Please design the upper half of a drone's round body. Datum: upright centre axis, with z = 0 in the plane of the arms.

- Belly: joined at z = 0, where its outer radius is 173 mm.
- Four arm sockets, 44.8 mm in diameter, bonded half in this part, at 45 degrees to fore-and-aft, from radius 274.5 to 311. Each brings 25 N m of upward bending.
- A 2 mm upright rib in each arm's plane, bonded inside, reaching z = 64.
- Dome: its edge, radius 157, stops at z = 52.6 on a sponge seal that needs a level seat at z = 50.
- Tail hinge: two M3 screws 20 mm apart at radius 160, z = 43, on a flat leaning 25 degrees inward.
- Nose latch: a 7 mm bush at radius 145.6, z = 57.4, same lean.
- A 212 x 91 mm battery passes from above; rubber trim takes 1 mm all round its opening. A round floor plate, 248 mm across, goes in the same way once the belly is welded on, before the trim.

Used outdoors. 200 a year.

The part must carry four arm moments round a hole big enough for the battery. I press it from 1 mm 5052-H32 sheet and weld it to the belly at z = 0. Everything narrows upward from there, so it leaves the die.

The battery's diagonal is 231 mm, but the floor plate needs 248. An opening of 254 mm, 252 inside its trim, lets both through and leaves a level flange about 13 mm wide, which ties the four stubs together. Outside it a lip leans inward and drops to the seal's shoulder at z = 50.

Each stub tapers from 72 mm at the root to a 47 mm neck, with a 12 mm blend into the body. The neck is reamed to 45.2 after welding, which leaves 0.2 mm a side for epoxy. There 25 N m over a section modulus of 1,470 mm³ gives 17 MPa. A flat at the tail takes the hinge, with 3.4 mm holes; a 7.2 mm hole in the lip takes the latch bush.

CAD program (build123d, mm):

```python
"""Hull top. The rim and the lip under the dome, whose flange ties the four stubs together, with their upper halves."""

import functools
import math
from build123d import *

ARM_ANGLES = (45, 135, 225, 315)
CLEAR = {3: 3.4, 4: 4.5}
GLUE = 0.2
WALL = 1
FLOOR_Z, RIM_Z, RIM_R, RIM_FILLET, LEAN = -70, 50, 160, 3, 25
SLOPE, COS_LEAN = math.tan(math.radians(LEAN)), math.cos(math.radians(LEAN))
FLANK = [(126, FLOOR_Z, 0), (155, -55, 50), (169, -27, 74), (173, 0, 90), (169.5, 26, 105), (RIM_R, RIM_Z, 90 + LEAN)]
LIP_R, LIP_Z, LIP_FILLET, OPENING_D = 149, 65, 3, 254
STUB_START, STUB_SHOULDER, STUB_D, NECK_START, STUB_END, NECK_D, ROOT_BLEND = 130, 205, 72, 275, 311, 47, 12
STUB = [(STUB_SHOULDER, -STUB_D / 2, 0), (245, -30.5, 15), (NECK_START, -NECK_D / 2, 0)]
DOME_Z = 52.6
SKIRT_DEPTH = 1.4
FACET = 2.6
HINGE_L = 34
HINGE_HOLES = (9, 10)
LOCK_Z = 61
BUSH_D = 7
LIP_DEPTH = (RIM_R - LIP_R) * COS_LEAN - SKIRT_DEPTH
STUB_BORE = 45.2
STUB_REAMED = 50
UP, DOWN = (Align.CENTER, Align.CENTER, Align.MIN), (Align.CENTER, Align.CENTER, Align.MAX)


def polar(radius, angle):
    return radius * math.cos(math.radians(angle)), radius * math.sin(math.radians(angle))


def on_skirt(side, z, depth=0):
    """A plane at the lean of the hull's rim and depth inside it, at height z on the nose (1) or tail (-1); its x runs up the slope."""
    cos, sin = polar(1, LEAN)
    out = Vector(side * cos, 0, sin)
    return Plane(Vector(side * (RIM_R - SLOPE * (z - RIM_Z) - depth / cos), 0, z), x_dir=(-side * sin, 0, cos), z_dir=out)


HINGE = on_skirt(-1, (RIM_Z + DOME_Z) / 2, FACET).location
LOCK = on_skirt(1, LOCK_Z, SKIRT_DEPTH).location
HULL_HINGE_HOLES, DOME_HINGE_HOLES = ([HINGE * Pos(side * HINGE_HOLES[0], y * HINGE_HOLES[1]) for y in (1, -1)] for side in (-1, 1))
COUPLING = Pos(STUB_END, 0, 0) * Rot(0, 90, 0)
NECK_MOUTHS = [Rot(0, 0, a) * COUPLING for a in ARM_ANGLES]


def flowing(rows, wall):
    """A curve through rows, moved wall to its left. Where it runs into a level top it is mitred."""
    ways = [Vector(*polar(1, heading)) for _, _, heading in rows]
    points = [Vector(x - wall * way.Y, y + wall * way.X) for (x, y, _), way in zip(rows, ways)]
    if rows[-1][2] > 90:
        points[-1] -= ways[-1] * wall * math.tan(math.radians(180 - rows[-1][2]) / 2)
    return Spline(*points, tangents=ways)


@functools.cache
def hull_form(wall, end):
    mitre = wall * math.tan(math.radians(90 - LEAN) / 2)
    with BuildPart() as stub:
        with BuildSketch():
            with BuildLine():
                neck = flowing(STUB, wall)
                Polyline(neck @ 1, (end, wall - NECK_D / 2), (end, 0), (STUB_START, 0), (STUB_START, wall - STUB_D / 2), neck @ 0)
            make_face()
        revolve(axis=Axis.X)
    with BuildPart() as form:
        with BuildSketch(Plane.XZ):
            with BuildLine():
                flank = flowing(FLANK, wall)
                Polyline(flank @ 1, (LIP_R - mitre, RIM_Z - wall), (LIP_R - SLOPE * (LIP_Z - RIM_Z) - mitre, LIP_Z - wall), (0, LIP_Z - wall), (0, FLOOR_Z + wall), flank @ 0)
            make_face()
        revolve(axis=Axis.Z)
        *_, shoulder, top = form.edges().filter_by(GeomType.CIRCLE).group_by(Axis.Z)
        foot, rim = shoulder.sort_by(SortBy.RADIUS)
        fillet([rim, *top], RIM_FILLET - wall)
        fillet(foot, LIP_FILLET + wall)
        with PolarLocations(0, len(ARM_ANGLES), ARM_ANGLES[0]):
            add(stub.part)
        fillet([e for e in form.edges(Select.NEW) if e.geom_type == GeomType.BSPLINE], ROOT_BLEND + wall)
        with Locations(HINGE * Pos(0, 0, -wall)):
            Box(2 * HINGE_L, 2 * HINGE_L, 2 * FACET, align=UP, mode=Mode.SUBTRACT)
        fillet(form.faces().filter_by(Plane(HINGE))[0].edges(), RIM_FILLET - wall)
    return form.part


@functools.cache
def hull_shell():
    with BuildPart() as shell:
        add(hull_form(0, STUB_END - GLUE / 2))
        add(hull_form(WALL, STUB_END + 1), mode=Mode.SUBTRACT)
        with Locations(NECK_MOUTHS):
            Cylinder(STUB_BORE / 2, STUB_REAMED, align=DOWN, mode=Mode.SUBTRACT)
    return shell.part


with BuildPart() as top:
    add(hull_shell())
    split(bisect_by=Plane.XY, keep=Keep.TOP)
    with Locations((0, 0, LIP_Z)):
        Cylinder(OPENING_D / 2, 3 * WALL, mode=Mode.SUBTRACT)
    with Locations(HULL_HINGE_HOLES):
        Cylinder(CLEAR[3] / 2, 3 * WALL, mode=Mode.SUBTRACT)
    with Locations(LOCK * Pos(0, 0, -LIP_DEPTH)):
        Cylinder((BUSH_D + GLUE) / 2, 3 * WALL, mode=Mode.SUBTRACT)

result = top.part
```
